Bolted to the far end of a sliding 110 x 118 mm beam, this plate carries a 50 kg tool outside and two buffers inside, which push with up to 8 kN; 250 are needed a year. From the beam's centre plane and underside (Y, Z), the beam has M8 threads at (-46, 109), (-46, 10), (24.5, 74.5) and (31, 18) and 6 mm dowels at (-47, 55) and (46, 10); an M10 belt tension screw passes at (43, 61), the buffers' M6 studs sit at (±18, 104) and 4 mm bumper stems at (±42, 130). The tool uses four M8 on a 64 mm square centred at Z 66, or five M6 with 9 mm sleeves in a 20 mm cross at Z 55, and a 79 mm cover strip on the beam's top must be centred and clamped by its last 10 mm.

So many holes share one face that the plate is mostly a pattern to be kept in place, and milling from 6061-T6 plate suits that. It is 110 mm wide like the beam, 20 thick and 135 high. The 17 mm above the beam hold the bumpers and the strip's clamp.

One dowel hole is round and locates the plate. The other is a slot 9 mm long that points at the first, so it only stops rotation and allows 1.5 mm either way in the dowels' spacing.

Screw heads are sunk, 9 mm for the M8 and 11 for the M10, to leave the tool face flat. The strip enters a window 79.4 mm wide and 10.5 deep, which centres it with 0.2 mm a side. Small reliefs in its lower corners let the sides reach past the strip's edges. Two M5 threads from above take set screws that press a bar onto the strip.

CAD program (build123d, mm):

```python
"""Far end plate."""

import math
from build123d import *

PROFILE_W = 110
PROFILE_H = 118
PLATE_T, PLATE_H, PLATE_R = 20, 135, 2
PITCH = {4: 0.7, 5: 0.8, 6: 1.0, 8: 1.25, 10: 1.5}
TAP_DRILL = {4: 3.3, 5: 4.2, 6: 5.0, 8: 6.8, 10: 8.5}
CLEARANCE = {4: 4.5, 5: 5.5, 6: 6.6, 8: 9.0, 10: 11.0}
COUNTERBORE = {4: 8.0, 6: 11.0, 8: 14.0, 10: 17.0}
DRILL_POINT, RUN_OUT = 140, 3  # degrees; pitches drilled beyond a blind thread
LEAD_IN = 0.5
EDGE = 0.4
BUFFER_THREAD = 12
BUFFER_Y = 18
BUFFER_Z = 104
BUMPER_Y = 42
BUMPER_Z = 130
BUMPER_STEM = (4, 5)
BELT_Z = 61
TENSION_Y = 43
TENSION_SINK = 11
PLATE_SCREWS = [(-46, 109), (-46, 10), (24.5, 74.5), (31, 18)]
PLATE_SINK = 9
DOWELS = [(-47, 55), (46, 10)]
DOWEL_D = 6
DOWEL_HOLE = 9
DOWEL_SLOT = 9  # the first dowel locates the plate; the second clocks it, in a slot that points at the first
DOWEL_LINE = math.degrees(math.atan2(DOWELS[1][1] - DOWELS[0][1], DOWELS[1][0] - DOWELS[0][0]))
SQUARE, SQUARE_Z = 64, 66
CROSS_PITCH, CROSS_Z, CROSS_SEAT, CROSS_THREAD = 20, 55, (9, 2.1), 12  # seats for 9 mm centring sleeves
CROSS = [(i * CROSS_PITCH, CROSS_Z + k * CROSS_PITCH) for i, k in ((0, 0), (1, 0), (0, 1), (-1, 0), (0, -1))]
WINDOW_W, WINDOW_H, WINDOW_DEPTH, WINDOW_R = 79.4, 7, 10.5, 1.6  # its sides centre the strip
WINDOW_RELIEF = (3.6, 2.5)  # in its lower corners
BAR_W = 10
BAR_SCREW_Y = 25


def outline(corners):
    """A face through corners (u, v) or (u, v, radius)."""
    with BuildSketch(mode=Mode.PRIVATE) as sketch:
        Polygon(*[c[:2] for c in corners], align=None)
        for u, v, *radius in corners:
            if radius and radius[0]:
                fillet(sketch.vertices().sort_by_distance((u, v, 0))[0], radius[0])
    return sketch.sketch


def drill_depth(size, thread):
    return thread + RUN_OUT * PITCH[size]


def point_length(d):
    return d / 2 / math.tan(math.radians(DRILL_POINT / 2))


class Bore(BasePartObject):
    """A stepped hole down from the workplane: steps (diameter, depth), a chamfer at the mouth, and perhaps the drill's point."""

    def __init__(self, *steps, lead=EDGE, point=False):
        side, top = [(0, 0), (steps[0][0] / 2 + lead, 0)] if lead else [(0, 0)], lead
        for d, depth in steps:
            side += [(d / 2, -top), (d / 2, -depth)]
            top = depth
        side.append((0, -top - point * point_length(steps[-1][0])))
        section = Face(Wire.make_polygon([(r, 0, z) for r, z in side]))
        super().__init__(Solid.revolve(section, 360, Axis.Z), mode=Mode.SUBTRACT)


class Tapped(Bore):
    """A metric thread, blind unless through; seat is a centring bore (diameter, depth) at its mouth."""

    def __init__(self, size, thread, through=False, seat=None, lead=EDGE):
        steps = [seat] * bool(seat) + [(size, thread)] + [(TAP_DRILL[size], drill_depth(size, thread))] * (not through)
        super().__init__(*steps, lead=lead, point=not through)


class Counterbored(Bore):
    """Room for an ISO 4762 screw."""

    def __init__(self, size, sink, depth, lead=EDGE):
        super().__init__((COUNTERBORE[size], sink), (CLEARANCE[size], depth), lead=lead)


def facing(direction, points):
    """Workplanes at the points, whose normal is the direction."""
    return Locations(*[Plane(point, z_dir=direction).location for point in points])


def grid(across, up, centre=(0, 0)):
    return [(centre[0] + i * across / 2, centre[1] + k * up / 2) for i, k in ((-1, -1), (1, -1), (1, 1), (-1, 1))]


PX = (1, 0, 0)
NX = (-1, 0, 0)


def window_corners():
    """The strip's window (y, z, radius); the reliefs let its sides reach down past the strip's edges."""
    side, foot = WINDOW_W / 2, PROFILE_H - WINDOW_RELIEF[1]
    inner = side - WINDOW_RELIEF[0]
    half = [(inner, PROFILE_H, 0.5), (inner, foot, WINDOW_R), (side, foot, WINDOW_R), (side, PROFILE_H + WINDOW_H, WINDOW_R)]
    return half + [(-y, z, r) for y, z, r in reversed(half)]


def make_end_plate():
    """Drawn as for the beam's near end: the tool face is x = 0, and the beam butts against x = PLATE_T.
    The mirroring below makes it the far plate, which the beam meets at x = -PLATE_T."""
    with BuildPart() as plate:
        with BuildSketch(Plane.YZ):
            RectangleRounded(PROFILE_W, PLATE_H, PLATE_R, align=(Align.CENTER, Align.MIN))
        extrude(amount=PLATE_T)
        chamfer(plate.edges().filter_by(Plane.YZ), EDGE)
        with facing(NX, [(0, y, z) for y, z in PLATE_SCREWS]):
            Counterbored(8, PLATE_SINK, PLATE_T)
        with facing(NX, [(0, TENSION_Y, BELT_Z)]):
            Counterbored(10, TENSION_SINK, PLATE_T)
        with facing(NX, [(0, y, z) for y, z in grid(SQUARE, SQUARE, (0, SQUARE_Z))]):
            Tapped(8, PLATE_T, through=True)
        with facing(NX, [(0, y, z) for y, z in CROSS]):
            Tapped(6, CROSS_THREAD, seat=CROSS_SEAT)
        with BuildSketch(Plane.YZ.offset(PLATE_T)):
            add(outline(window_corners()))
        extrude(amount=-WINDOW_DEPTH, mode=Mode.SUBTRACT)
        chamfer(plate.edges(Select.LAST).filter_by(Plane.YZ).group_by(Axis.X)[-1], LEAD_IN)
        with facing(PX, [(PLATE_T, s * BUFFER_Y, BUFFER_Z) for s in (-1, 1)]):
            Tapped(6, BUFFER_THREAD)
        with facing(PX, [(PLATE_T, *DOWELS[0])]):
            Bore((DOWEL_D, DOWEL_HOLE), point=True)
        with BuildSketch(Plane.YZ.offset(PLATE_T)):
            with Locations(DOWELS[1]):
                SlotOverall(DOWEL_SLOT, DOWEL_D, rotation=DOWEL_LINE)
        extrude(amount=-DOWEL_HOLE, mode=Mode.SUBTRACT)
        chamfer(plate.edges(Select.LAST).filter_by(Plane.YZ).group_by(Axis.X)[-1], EDGE)
        with facing(PX, [(PLATE_T, s * BUMPER_Y, BUMPER_Z) for s in (-1, 1)]):
            Bore((BUMPER_STEM[0], BUMPER_STEM[1] + 1), point=True)
        with Locations(*[(PLATE_T - BAR_W / 2, s * BAR_SCREW_Y, PLATE_H) for s in (-1, 1)]):
            Tapped(5, PLATE_H - PROFILE_H - WINDOW_H, through=True)
    return plate.part


with BuildPart() as plate:
    add(mirror(make_end_plate(), Plane.YZ, mode=Mode.PRIVATE))

result = plate.part
```
